This part sits on the tail of the middle tube in a three-tube telescopic boom. It guides that tail inside the outer tube and links two lead screws. Datum: the middle tube's tail end; forward is positive.

- All three tubes are square and stand on edge, turned 45 degrees about the boom's axis, so that a load from above or below is shared by two flats.
- Outer tube: 44 mm square bore.
- Middle tube: 34 mm square bore; each flat has a countersunk M4 hole at +9 mm.
- First screw's nut, put in from behind: body 36 mm in diameter and 11 mm long, on a 42 mm square flange with four M4 screws on a 32 mm square.
- Ahead of the nut, the second screw, 20 mm in diameter, turns in two thrust bearings 35 mm across. With collar and play they take 14.3 mm.
- Load: 1.4 kN across the boom, 1,500 N along it.
- Greased, slow sliding. 30 a year.

One bronze block does three jobs: it slides, holds the nut and houses the bearings. Phosphor bronze suits the sliding, and it is milled from a billet since only 30 a year are needed.

The body is 43.7 mm square, 0.15 mm clear a side, and 30 mm long. The side load comes to about 1 kN on each of two flats of some 1,100 mm², under 1 MPa.

From behind, a 36 mm bore goes 11 + 14.3 = 25.3 mm deep. The nut closes it and traps the bearings, so no separate cover is needed. The 4.7 mm floor, backed by the spigot, takes the forward thrust. A 20.5 mm hole lets the second screw through.

The spigot is 33.7 mm square and 18 mm long, with an M4 thread in each flat at half its length. Four more M4 threads in the back hold the nut.

The part in build123d (millimetres):

```python
"""Middle piston, drawn with its flats level; in the boom it is turned 45 degrees about x."""

from build123d import *

def grid(us, vs):
    return [(u, v) for u in us for v in vs]


def both(half, middle=0):
    return (middle - half, middle + half)


PITCH = {3: 0.5, 4: 0.7, 5: 0.8, 6: 1, 8: 1.25, 10: 1.5, 12: 1.75, 17: 1}
LEAD_IN = 0.5
OUTER_TUBE = (50, 3, 6, -371, 423)
MIDDLE_TUBE = (40, 3, 5, -316, 464)
FLAT_GROUND = 0.1
GUIDE_PLAY = 0.15
PISTON_L = (30, 20)
PISTON_SPIGOT = 18
SCREW_D = (12, 20)
FIRST_NUT, SECOND_NUT = (36, 11, 42, 5, 4), (26, 14, 32, 4, 3)  # body, its length, square flange, its thickness, screws
NUT_SCREWS = {nut: grid(both(half), both(half)) for nut, half in ((FIRST_NUT, 16), (SECOND_NUT, 12))}
SLEEVE_THRUST, SLEEVE_COLLAR, SLEEVE_PLAY = (35, 1, 4), (34, 6), 0.3  # AXK 2035 between washers AS 2035: outside, washer, in all
SLEEVE_ROOM = 2 * SLEEVE_THRUST[2] + SLEEVE_COLLAR[1] + SLEEVE_PLAY
CUT = Mode.SUBTRACT
CENTRE = [(0, 0)]
WAYS = {"+X": (1, 0, 0), "-X": (-1, 0, 0), "+Y": (0, 1, 0), "-Y": (0, -1, 0), "+Z": (0, 0, 1), "-Z": (0, 0, -1)}


def point(axis, level, spot=(0, 0)):
    u, v = spot
    return {"X": (level, u, v), "Y": (u, level, v), "Z": (u, v, level)}[axis]


def plane(axis, level):
    return {"X": Plane.YZ.offset(level), "Y": Plane.XZ.offset(-level), "Z": Plane.XY.offset(level)}[axis]


def facing(way, level, spot=(0, 0)):
    """The place on a face whose own z points along way."""
    return Location(Plane(point(way[1], level, spot), x_dir=(0, 1, 0) if way[1] == "X" else (1, 0, 0), z_dir=WAYS[way]))


def outline(corners):
    """A face through corners (u, v) or (u, v, radius)."""
    with BuildSketch(mode=Mode.PRIVATE) as sketch:
        spots = [c[:2] for c in corners]
        clockwise = sum(a[0] * b[1] - a[1] * b[0] for a, b in zip(spots, spots[1:] + spots[:1])) < 0
        Polygon(*(spots[::-1] if clockwise else spots), align=None)
        for u, v, radius in (c for c in corners if len(c) == 3 and c[2]):
            fillet(sketch.vertices().sort_by_distance((u, v, 0))[0], radius)
    return sketch.sketch


def prism(axis, span, shape, mode=Mode.ADD):
    """Extrudes a sketch, or a list of corners, over span."""
    face = outline(shape) if isinstance(shape, list) else shape
    extrude(plane(axis, min(span)) * face, amount=abs(span[1] - span[0]), dir=WAYS["+" + axis], mode=mode)


def slab(axis, span, us, vs, radius=0, mode=Mode.ADD):
    prism(axis, span, [(us[0], vs[0], radius), (us[1], vs[0], radius), (us[1], vs[1], radius), (us[0], vs[1], radius)], mode)


def rod(axis, span, d, spots=CENTRE, mode=Mode.ADD):
    with BuildSketch(mode=Mode.PRIVATE) as sketch:
        with Locations(*spots):
            Circle(d / 2)
    prism(axis, span, sketch.sketch, mode)


def holes(axis, span, d, spots=CENTRE):
    rod(axis, span, d, spots, CUT)


def turned(profile, edge=LEAD_IN, places=(Location(),), mode=Mode.ADD):
    """Revolves a closed profile of (diameter, z); its square outside corners are chamfered by edge."""
    spots = [Vector(d / 2, z) for d, z in profile]
    sense = sum(a.cross(b).Z for a, b in zip(spots, spots[1:] + spots[:1]))
    corners = []
    for before, here, after in zip(spots[-1:] + spots, spots, spots[1:] + spots[:1]):
        a, b = before - here, after - here
        square = edge and here.X > 0 and abs(a.dot(b)) < 1e-6 and b.cross(a).Z * sense > 0 and min(a.length, b.length) > 2.5 * edge
        corners += [here + a.normalized() * edge, here + b.normalized() * edge] if square else [here]
    solid = Solid.revolve((Plane.XZ * outline([(c.X, c.Y) for c in corners])).face(), 360, Axis.Z)
    add([place * solid for place in places], mode=mode)


def sunk(way, level, spots, profile):
    turned([(0, 0), *((d, -depth) for d, depth in profile)], 0, [facing(way, level, s) for s in spots], CUT)


def tapped(way, level, size, depth, spots=CENTRE):
    """Blind threads in the face that looks along way, each with its tap drill three pitches deeper."""
    core, end = round(size - PITCH[size], 1), depth + 3 * PITCH[size]
    sunk(way, level, spots, [(size, 0), (size, depth), (core, depth), (core, end), (0, end + 0.18 * core)])


def seat(way, level, d, depth, spots=CENTRE):
    """A bore with a lead-in."""
    sunk(way, level, spots, [(d + 2 * LEAD_IN, 0), (d, LEAD_IN), (d, depth), (0, depth)])


def on_flats(d, *stations):
    """Holes in all four walls of a square tube."""
    for axis in "YZ":
        holes(axis, both(OUTER_TUBE[0]), d, grid(stations, (0,)))


def square(span, tube, inside, play, mode=Mode.ADD):
    """A prism that fits inside a tube, or round it, with play on each side."""
    side, wall, corner = tube[:3]
    half = side / 2 - wall - play if inside else side / 2 - FLAT_GROUND + play
    slab("X", span, both(half), both(half), corner - wall + 0.5 if inside else corner - 1, mode)


def piston(outer, inner, length, nut, room):
    """It guides the tail of a tube, which ends on x = 0; its nut is screwed to its back."""
    with BuildPart() as part:
        square((-length, 0), outer, True, GUIDE_PLAY)
        square((0, PISTON_SPIGOT), inner, True, GUIDE_PLAY)
        holes("X", (-length, PISTON_SPIGOT), SCREW_D[1] + 0.5)
        seat("-X", -length, nut[0], nut[1] + room)
        tapped("-X", -length, nut[4], 8, NUT_SCREWS[nut])
    return part.part


with BuildPart() as part:
    add(piston(OUTER_TUBE, MIDDLE_TUBE, PISTON_L[0], FIRST_NUT, SLEEVE_ROOM))
    on_flats(4, PISTON_SPIGOT / 2)

result = part.part
```
